A plug-in module is held in its bay by a tooth that springs out through its left wall, and a thumb tab in front draws the tooth in. Design the sprung piece between them. Datum: x inward from the wall's inner face, y back from the case front, z up from the underside, in mm.

- Wall 1 thick, window y 10.4–18, z 32–38; the tooth stands 2 to 3.5 outside it and must come flush.
- The bay wall pushes the tooth in on entry. A pull on the module must not release it.
- Holes for 2.4 rivets in the wall: y 30.7 and 38.8, z 35.3.
- Front panel's flange, 1 thick, lies on the wall to y 9.5.
- The panel is notched from x 3.65 to 15.25, above z 37.6.
- The tab seats at z 38.95, M2.5 screw at x 6.85, y −5.4.
- A bracket starts at x 7.75 behind y 19.9, at the tab's height.
- At most 25 N at the tab; 30,000 a year.

The piece has to be bolt, lever and return spring at once, so I make it from one 0.7 mm strip of 420 stainless, formed and then hardened to 46 HRC.

A 5 mm slit, z 26 to 31, parts the riveted foot from the arm below it. It runs back to y 41, so the arm is long and bends gently; its end is rounded. I estimate 11 N at the tab with the tooth flush, to be tested. At 1 mm thick that would be 11 / 0.7³ = 32 N, too much.

The tooth stands 2.9 mm out. Its 40° ramp faces the rear and lets the bay wall push it in; its steep face holds. A pull tends to swing the tooth outward, and a toe behind the panel's flange stops that.

The lever is folded flat at the top of the head, so it is stiff sideways, the way the thumb pushes. It is narrow at its root, to pass the bracket when it swings, and is 5 mm wide at the tab's screw.

CAD program (CadQuery, mm):

```python
"""Latch blade. Here x starts at the middle of the case, so the wall's inner face is at x = -51.25; y and z are as in the brief."""

from math import copysign, radians, tan
import cadquery as cq

WIDTH = 104.5
T = 1  # sheet
RELIEF = 1.2  # slit at the end of a bend
SIDE = WIDTH / 2
INSIDE = SIDE - T
CORNER_R = 2
LATCH_RIVETS, LATCH_SINK = [(30.7, 35.3), (38.8, 35.3)], (4.8, 2.5, 120)
BLADE_T, BLADE_R, BLADE_END, BLADE_Z = 0.7, 1.05, 55, (6, 39)
HEAD_Y, ARM_TAPER, SLIT_END, SLIT_Z = (19.4, 26.3), 10, 41, (26, 31)
TOOTH_Y, TOOTH_RISE, TOOTH_RAMP, TOOTH_Z = 11.1, 5.5, 40, (32.4, 37.2)
BLADE_X, TOE_Y = -INSIDE + BLADE_T / 2, 8.3
RAMP_Y = TOOTH_Y + TOOTH_RISE / tan(radians(TOOTH_RAMP))
LEG_X, LEG_TOP, LEG_END = (-46.9, -41.9), TOOTH_Z[1] + BLADE_R + BLADE_T, -8.2
LEG_ROOT, LEG_WAIST = (-INSIDE + BLADE_T + BLADE_R, -46.3), 9
BLADE_SECTION = [(BLADE_X, HEAD_Y[0]), (BLADE_X, RAMP_Y), (BLADE_X - TOOTH_RISE, TOOTH_Y), (BLADE_X + T, TOOTH_Y), (BLADE_X + T, TOE_Y)]
LEG_SECTION = [(BLADE_X, TOOTH_Z[0]), (BLADE_X, LEG_TOP - BLADE_T / 2), (LEG_ROOT[1], LEG_TOP - BLADE_T / 2)]
THUMB_BACK = -2.6
THUMB_SCREW = (-44.4, -5.4)
THUMB_SINK = (4.7, 2.8, 90)
LEG_PLAN = [(LEG_ROOT[1], HEAD_Y[0]), (LEG_X[1], LEG_WAIST), (LEG_X[1], LEG_END, CORNER_R), (LEG_X[0], LEG_END, CORNER_R), (LEG_X[0], THUMB_BACK), (LEG_ROOT[0], HEAD_Y[0])]


def bent(section, workplane, length, t, r):
    """Sheet bent to a section (its middle line), extruded from the workplane."""
    points = [cq.Vector(x, y, 0) for x, y in section]
    ways = [(b - a).normalized() for a, b in zip(points, points[1:])]
    normals = [cq.Vector(-way.y, way.x, 0) for way in ways]

    def face_line(offset):
        """Ends of the lines and middles of the arcs along one face of the sheet."""
        line = [points[0] + normals[0] * offset]
        for point, n0, n1 in zip(points[1:-1], normals, normals[1:]):
            turn = copysign(1, n0.cross(n1).z)
            centre = point + (n0 + n1) * (turn * (r + t / 2) / (1 + n0.dot(n1)))
            reach = turn * (r + t / 2) - offset
            line += [centre - n * reach for n in (n0, (n0 + n1).normalized(), n1)]
        line.append(points[-1] + normals[-1] * offset)
        return [(p.x, p.y) for p in line]

    left, right = face_line(t / 2), face_line(-t / 2)[::-1]
    profile = workplane.moveTo(*left[0])
    for line in (left, right):
        if line is right:
            profile = profile.lineTo(*line[0])
        for i in range(1, len(line) - 1, 3):
            profile = profile.lineTo(*line[i]).threePointArc(line[i + 1], line[i + 2])
        profile = profile.lineTo(*line[-1])
    return profile.close().extrude(length)


def plate(corners, workplane, t):
    """A flat plate from corners (x, y) or (x, y, radius)."""
    body = workplane.polyline([c[:2] for c in corners]).close().extrude(t)
    upright = cq.selectors.ParallelDirSelector(workplane.plane.zDir)
    for x, y, radius in (c for c in corners if len(c) == 3):
        corner = workplane.plane.toWorldCoords((x, y)).toTuple()
        body = body.edges(upright).edges(cq.selectors.NearestToPointSelector(corner)).fillet(radius)
    return body


def arm_outline():
    """From the tooth's root round the arm, the foot and the slit to the back of the head."""
    (low, high), (front, rear), (under, over) = BLADE_Z, HEAD_Y, SLIT_Z
    return [(front, TOOTH_Z[0]), (front, low + ARM_TAPER), (front + ARM_TAPER, low), (BLADE_END, low, CORNER_R), (BLADE_END, high, T), (rear + RELIEF, high, T),
            (rear + RELIEF, over, T), (SLIT_END, over, 2.4), (SLIT_END, under, 2.4), (rear, under, CORNER_R), (rear, TOOTH_Z[1])]


wall = cq.Workplane("YZ", origin=(-INSIDE, 0, 0))
leg_plane = cq.Workplane("XY", origin=(0, 0, LEG_TOP - BLADE_T))

blade = plate([*arm_outline(), (HEAD_Y[0], TOOTH_Z[1])], wall, BLADE_T)
blade = blade.union(bent(BLADE_SECTION, cq.Workplane("XY", origin=(0, 0, TOOTH_Z[0])), TOOTH_Z[1] - TOOTH_Z[0], BLADE_T, BLADE_R))
blade = blade.union(bent(LEG_SECTION, cq.Workplane("XZ", origin=(0, HEAD_Y[1], 0)), HEAD_Y[1] - HEAD_Y[0], BLADE_T, BLADE_R))
blade = blade.union(plate(LEG_PLAN, leg_plane, BLADE_T))
blade = blade.cut(leg_plane.pushPoints([THUMB_SCREW]).circle(THUMB_SINK[1] / 2).extrude(BLADE_T))
blade = blade.cut(wall.pushPoints(LATCH_RIVETS).circle(LATCH_SINK[1] / 2).extrude(BLADE_T))

result = blade
```
